A router needs a base, 300 a year, that carries its table, gantry guides and Y screw. From the middle of the top face: table planks are screwed down at y = 0, ±285 and ±572 mm. Size 15 profile rails, 1194 mm long, lie on both flanks at x = ±389, centred 36 below the top; their blocks run 4.3 clear of the seats. The screw's axis is 50 down, with supports on the end faces, of 39 mm spigot at y = -597 and 49 mm at y = +597, which must be adjustable sideways. M16 levelling feet stand at (±350, ±563). On the left flank, M6 screws hold two cable tray brackets, 87 down at y = ±555 and ±575, and an earth lead, 75 down at y = -535.

Between the feet a bar crosses underneath, its top 97 below the table seat, carrying a nut block 52 wide that reaches up to 28 below it. Stops on the bar at x = ±350 reach up to 62 below the seat, and past either end of the travel their buffers strike the bed's corners, 74 down. The table bears 50 kg, the gantry weighs 55 kg, and vibration should be damped.

Grey iron damps vibration, and a sand pattern pays at this volume. All pockets open downward with 1.5 to 2° of draft, so no cores are needed.

The side walls are 90 mm deep. With half the gantry's weight at mid-length, a 12 mm wall alone sags 270 × 1126³ / (48 × 110,000 × 730,000) = 0.10 mm; at 60 mm depth it would be 0.34 mm. Corner pads reach 15 mm lower for the feet, so the bar passes 7 mm under the walls.

Cross ribs, 14 mm thick at the top, stand under the plank screws at 0 and ±285, and ledges take those at the ends. An 80 mm tunnel lets the nut block through and leaves 23 mm of rib above it. Each rail lies against a milled shoulder 3 mm high, which the blocks clear by 1.3 mm. The end holes are 1 mm larger than the spigots, so the supports can be set in line with the nut.

The part in CadQuery (millimetres):

```python
"""Bed."""

import math
import cadquery as cq

PITCH = {4: 0.7, 5: 0.8, 6: 1, 16: 2}
CLEARANCE = {6: 6.6}
COUNTERBORE = {8: 14}
BED_W, BED_L, BED_H, BED_TOP = 787, 1200, 90, 205
CORE_DRAFT, PAD_DRAFT = 1.5, 2
BED_WALL, RIB_H = 19, 55
CROSS_RIB, CROSS_RIB_Y = 14, 285
LONG_RIB, LONG_RIB_X = 10, 110
LEDGE_W, LEDGE_H = 38, 18  # along both ends, for the plank screws
HOLD_DOWN_AT, HOLD_DOWN_SINK = (235, 571), 6  # screws hold the casting here while it is machined
TUNNEL_W, TUNNEL_ROOF = 80, 23  # the Y nut passes under the cross ribs
PAD_X, PAD_Y, PAD_H = 330, 538, 15  # corner pads: inner edges, height below the walls
RAIL_SEAT_X, RAIL_DROP, SHOULDER_H = 389, 36, 12
SHOULDER_OUT = 3  # its crest is milled to the height for a size 15 rail, and the blocks pass over it
BED_END, Y_SCREW_DROP = 597, 50  # the milled faces of both end walls
FOOT_X = 350
FOOT_Y = 563
FOOT_IN = 35  # of its stud, in the pad
BED_EARTH_AT = (70, 130)  # the earth screw in the left side: y from the table's front edge, z from the floor
TABLE_L = 1210
SLOTS_X = (0, 110, 220, 340)
PLANK_SCREWS_Y = (-572, -CROSS_RIB_Y, 0, CROSS_RIB_Y, 572)
PLANK_STAGGER = 25
RAIL_W = 15
RAIL_PITCH = 60
MOTOR_HOLES = 47.14
CARTRIDGE_PILOT = 49
CAP_PCD = 58
CAP_SPIGOT = 39
Y_SUPPORT_PLAY = 1  # in the bed, cartridge and end cap are set in line on the nut before they are tightened
Y_TRAY_Z = 148
BRACKET_W = 40
BRACKET_Y = 565
BRACKET_DROP = 30
SIDES = (-1, 1)


def grid(w, h, x=0, y=0):
    return [(x + a * w / 2, y + b * h / 2) for a in SIDES for b in SIDES]


def ring(d, angles):
    return [(d / 2 * math.cos(math.radians(a)), d / 2 * math.sin(math.radians(a))) for a in angles]


def row(count, pitch):
    return [(i - (count - 1) / 2) * pitch for i in range(count)]


def cut_taps(part, m, depth, face, points):
    """Cuts blind tapped holes; "depth" is signed along the normal of the face."""
    drill_depth = depth + math.copysign(3 * PITCH[m], depth)
    part = part.cut(face.pushPoints(points).circle(m / 2).extrude(depth))
    return part.cut(face.pushPoints(points).circle((m - PITCH[m]) / 2).extrude(drill_depth))


INNER_W, WIDE_W = SLOTS_X[1] - SLOTS_X[0], SLOTS_X[3] - SLOTS_X[2]
MOTOR_POINTS = grid(MOTOR_HOLES, MOTOR_HOLES)
CAP_POINTS = ring(CAP_PCD, (30, 150, 270))
RAIL_POINTS = row(BED_L // RAIL_PITCH, RAIL_PITCH)
HOLD_DOWNS = grid(2 * HOLD_DOWN_AT[0], 2 * HOLD_DOWN_AT[1])
PLANK_POINTS = [(PLANK_STAGGER * (-1) ** i, y) for i, y in enumerate(PLANK_SCREWS_Y)]
INNER_PLANK_TAPS = [(plank + x, y) for plank in row(4, INNER_W) for x, y in PLANK_POINTS]
WIDE_PLANK_TAPS = [(side * (SLOTS_X[2] + WIDE_W / 2 + x), side * y) for side in SIDES for x, y in PLANK_POINTS]
BED_EDGE_TAPS = [(side * SLOTS_X[3], y) for side in SIDES for y in PLANK_SCREWS_Y]
BED_EARTH_TAP = (BED_EARTH_AT[0] - TABLE_L / 2, BED_EARTH_AT[1] - BED_TOP)
BED_BRACKET_TAPS = [
    (side * BRACKET_Y + y, Y_TRAY_Z - BRACKET_DROP - BED_TOP) for side in SIDES for y in row(2, BRACKET_W / 2)
]

low = -BED_H - PAD_H
spread = math.tan(math.radians(CORE_DRAFT))
floor = low - 10  # the pockets are drawn below the bed and narrow upward


def pocket(outline, grow, top):
    """A drafted core from the floor up to "top", "grow" wider at the floor than its outline."""
    wires = [face.outerWire().offset2D(grow)[0] for face in outline]
    core = cq.Workplane("XY").newObject(wires).toPending().extrude(top - floor, taper=CORE_DRAFT)
    return core.translate((0, 0, floor))


# the milled outside, with the shoulders
shoulder = -RAIL_DROP - RAIL_W / 2  # each profile rail lies against it
bed = cq.Workplane("XY").rect(2 * RAIL_SEAT_X, 2 * BED_END).extrude(low)
bed = bed.union(
    cq.Workplane("XY", origin=(0, 0, shoulder))
    .rect(2 * (RAIL_SEAT_X + SHOULDER_OUT), 2 * BED_END)
    .extrude(-SHOULDER_H)
)

# the pockets between the ribs
room = (
    cq.Sketch()
    .rect(BED_W - 2 * BED_WALL, BED_L - 2 * BED_WALL)
    .push(grid(BED_W, BED_L))
    .rect(BED_W - 2 * PAD_X + 8, BED_L - 2 * PAD_Y + 8, mode="s")
    .reset()
)
windows = (
    room.copy()
    .push([(0, y) for y in row(3, CROSS_RIB_Y)])
    .rect(BED_W, CROSS_RIB, mode="s")
    .reset()
    .push([(x, 0) for x in row(2, 2 * LONG_RIB_X)])
    .rect(LONG_RIB, BED_L, mode="s")
    .reset()
    .vertices()
    .fillet(8)
    .reset()
)
bed = bed.cut(pocket(windows, -floor * spread, 1))

under = room.copy().vertices().fillet(8).reset()  # below the ribs the walls are 1 thinner
bed = bed.cut(pocket(under, 1 - floor * spread, -RIB_H))

for w, length in ((2 * PAD_X, BED_L + 20), (BED_W + 20, 2 * PAD_Y)):  # between the corner pads
    bed = bed.cut(
        cq.Workplane("XY", origin=(0, 0, floor)).rect(w + 2, length + 2).extrude(-BED_H - floor, taper=PAD_DRAFT)
    )

tunnel = (
    cq.Workplane("XY", origin=(0, 0, floor))
    .rect(TUNNEL_W + 6, 2 * CROSS_RIB_Y + 60)
    .extrude(-TUNNEL_ROOF - floor, taper=2)
)
bed = bed.cut(tunnel)

edge, wall = BED_L / 2 - LEDGE_W, BED_L / 2 - BED_WALL + 1
ledge = (
    cq.Workplane("YZ")
    .moveTo(edge, 0)
    .lineTo(edge + LEDGE_H * spread, -LEDGE_H)
    .lineTo(wall - 4, -LEDGE_H)
    .tangentArcPoint((4, -4))
    .lineTo(wall, -2 * LEDGE_H)
    .lineTo(wall + 5, -2 * LEDGE_H)
    .lineTo(wall + 5, 0)
    .close()
    .extrude(PAD_X + 10, both=True)
)
bed = bed.union(ledge).union(ledge.mirror("XZ"))

# screws from above and below
top = cq.Workplane("XY")
bed = cut_taps(bed, 5, -11, top, INNER_PLANK_TAPS + WIDE_PLANK_TAPS)
bed = cut_taps(bed, 4, -11, top, BED_EDGE_TAPS)
bed = cut_taps(bed, 16, FOOT_IN + 10, cq.Workplane("XY", origin=(0, 0, low)), grid(2 * FOOT_X, 2 * FOOT_Y))

# screws in the flanks
for side in SIDES:
    flank = cq.Workplane("YZ", origin=(side * RAIL_SEAT_X, 0, 0))
    bed = cut_taps(bed, 4, -side * 8, flank, [(y, -RAIL_DROP) for y in RAIL_POINTS])
left = cq.Workplane("YZ", origin=(-RAIL_SEAT_X, 0, 0))
bed = cut_taps(bed, 6, 14, left, [BED_EARTH_TAP] + BED_BRACKET_TAPS)

# the Y screw's supports in the end walls
for side, d, points in ((-1, CAP_SPIGOT, CAP_POINTS), (1, CARTRIDGE_PILOT, MOTOR_POINTS)):
    end = cq.Workplane("XZ", origin=(0, side * BED_END, -Y_SCREW_DROP))
    bed = bed.cut(end.circle((d + Y_SUPPORT_PLAY) / 2).extrude(side * BED_WALL))
    bed = bed.cut(end.pushPoints(points).circle(5 / 2).extrude(side * BED_WALL))

bed = bed.pushPoints(HOLD_DOWNS).cboreHole(CLEARANCE[6], COUNTERBORE[8], HOLD_DOWN_SINK)
tip_h = 0.3 * COUNTERBORE[8]
tip = cq.Solid.makeCone(0, COUNTERBORE[8] / 2, tip_h, cq.Vector(0, 0, -HOLD_DOWN_SINK - tip_h), cq.Vector(0, 0, 1))
bed = bed.cut(cq.Workplane("XY").pushPoints(HOLD_DOWNS).eachpoint(lambda loc: tip.moved(loc)))  # the drill's point

result = bed
```
